- Ties together the three wheel axles at the right end of a printer's lifting beam, behind the upright, and passes the lead screw's force into them.
- Datum: the upright's middle, in width and depth, at the beam's mid height. Outboard and up are positive.
- Outer axles: M5 at (29.9, 34.5) and (29.9, -60.5). Inner axle: a 7 mm adjusting collar at (-29.9, -10.7).
- The axles' spacers end 16 mm behind the datum.
- Lead screw: vertical, 3.5 mm inboard, 34 mm behind. Its nut has a 10.2 mm body and a 22 mm flange with holes on a 16 mm circle.
- With the beam at its lowest, something on this part must land on a stop 72 mm below the datum, 14 to 17 mm outboard, and come within 2.5 mm of a metal sensor 10 mm inboard and 1.2 mm lower.
- Load: 520 N at motor stall.
- 300 a year, indoors.

The axles need an upright plate and the nut needs a level seat, so one sheet with one bend gives both. It is 3 mm DC01 steel, laser-cut and powder-coated with the threads and the axle holes masked.

The shelf is bent back from the top edge, 48 mm above the datum. The nut's axis lies 16.5 mm behind the middle of the upright plate, which is 57 mm wide across its upper axle hole. At stall the stress there is 520 × 16.5 / (57 × 3² / 6) = 100 N/mm², low enough for mild steel. A 10.6 mm hole clears the nut's body, and two M3 threads hold its flange.

The axle holes are 5.1 and 7.1 mm. That leaves 0.1 mm of play, and a coat 0.08 mm thick would take 0.16 mm. They set how the wheels run, so they are drilled in a jig after bending, together with the nut's threads.

The lower edge is a straight foot 52 mm wide, 72 mm below the datum. It covers both the sensor and the stop, so neither needs a flag of its own.

The model, in build123d:

```python
"""Wheel plate. Behind the right upright. Zero is in the plate's front face, 16 mm behind the upright's middle, at the beam's mid height. Its shelf carries the lead nut; its foot trips the home sensor and lands on the stop."""

import math
from build123d import *

DOWN = (0, 0, -1)
REAR = (0, 1, 0)
CUT = Mode.SUBTRACT
STANDING = (Align.CENTER, Align.CENTER, Align.MIN)
CELL = 20
BASE_X = 300
POST_X = BASE_X - CELL
BAR_X = POST_X - CELL
Z_SCREW_X = 276.5
Z_SCREW_Y = 34
BEAM_AT = (0, -21, 288.5)
BEAM_T = 5
WHEEL_OFF = 9.9
ECCENTRIC = 0.8
WHEELS = [(BASE_X + WHEEL_OFF, 34.5), (BASE_X + WHEEL_OFF, -60.5), (BAR_X - WHEEL_OFF, -11.5)]
WHEEL_Y = -BEAM_AT[1]
WHEEL_PLATE_Y, WHEEL_PLATE_T, SHELF_Z, WHEEL_PLATE_FOOT = 2 * WHEEL_Y - BEAM_T, 3, 48, -72
NUT_SCREWS = (-8, 8)


def front_plane(y):
    return Plane.XZ.offset(-y)


def spots(points, way):
    return [Plane(p, z_dir=way).location for p in points]


def rods(points, way, d, length, mode=Mode.ADD):
    with Locations(*spots(points, way)):
        Cylinder(d / 2, length, align=STANDING, mode=mode)


def holes(points, way, d, depth):
    rods(points, way, d, depth, CUT)


def circles(points, d, mode=CUT):
    with Locations(*points):
        Circle(d / 2, mode=mode)


def slab(corners, thickness):
    return Solid.extrude(Face(Wire.make_polygon(corners)), thickness)


def flange(a, b, inward, along, leg, t, trim=(0, 0), ends=None, r=None):
    """An edge flange on the outer mould line a-b of a sheet of thickness t.

    inward lies in the sheet and along in the new leg, both away from the line. leg is its outside length, or its corners.
    trim is the relief at each end of the bend, and ends is how far the leg itself stops short of a and b.
    """
    a, b, inward, along, r = Vector(a), Vector(b), Vector(inward).normalized(), Vector(along).normalized(), r or t
    run = (b - a).normalized()
    into_sheet, into_leg = (along - inward * along.dot(inward)).normalized(), (inward - along * along.dot(inward)).normalized()
    setback = (r + t) / math.tan(math.radians(inward.get_angle(along)) / 2)
    start, end = a + run * trim[0], b - run * trim[1]
    for p, q, depth in ((a, b, setback), (a, start, setback + 0.6 * t), (end, b, setback + 0.6 * t)):
        if (q - p).length > 0.01:
            add(slab([p - inward * t, q - inward * t, q + inward * depth, p + inward * depth], into_sheet * t), mode=CUT)
    centre, middle = start + inward * setback + into_sheet * (r + t), (into_sheet + into_leg).normalized()
    inner, outer = ([centre - n * radius for n in (into_sheet, middle, into_leg)] for radius in (r, r + t))
    bend = Wire([Edge.make_three_point_arc(*inner), Edge.make_line(inner[2], outer[2]), Edge.make_three_point_arc(*outer),
                 Edge.make_line(inner[0], outer[0])])
    if not isinstance(leg, list):
        p, q = (a + run * ends[0], b - run * ends[1]) if ends else (start, end)
        leg = [p, q, q + along * leg, p + along * leg]
    add([Solid.extrude(Face(bend), end - start), slab(leg, into_leg * t).split(Plane(a + along * setback, z_dir=along))])


t, x, y = WHEEL_PLATE_T, Z_SCREW_X - POST_X, Z_SCREW_Y - BEAM_AT[1] - WHEEL_PLATE_Y
with BuildPart() as part:
    with BuildSketch(front_plane(0)):
        Polygon((-20, SHELF_Z), (-20, 22), (-40, -2), (-40, -21), (-16, WHEEL_PLATE_FOOT), (36, WHEEL_PLATE_FOOT), (42, -66), (42, -42), (30, -30),
                (30, -4), (42, 8), (42, SHELF_Z), align=None)
        circles([(a - POST_X, z) for a, z in WHEELS[:2]], 5.1)
        circles([(WHEELS[2][0] - POST_X, WHEELS[2][1] + ECCENTRIC)], 7.1)
    extrude(amount=-t)
    shelf = [(a, b, SHELF_Z) for a, b in ((-20, 0), (42, 0), (42, 12), (x + 14, y + 18), (-20, y + 18))]
    flange(shelf[0], shelf[1], DOWN, REAR, shelf, t)
    holes([(x, y, SHELF_Z)], DOWN, 10.6, t)
    holes([(x + a, y, SHELF_Z) for a in NUT_SCREWS], DOWN, 3, t)

result = part.part
```
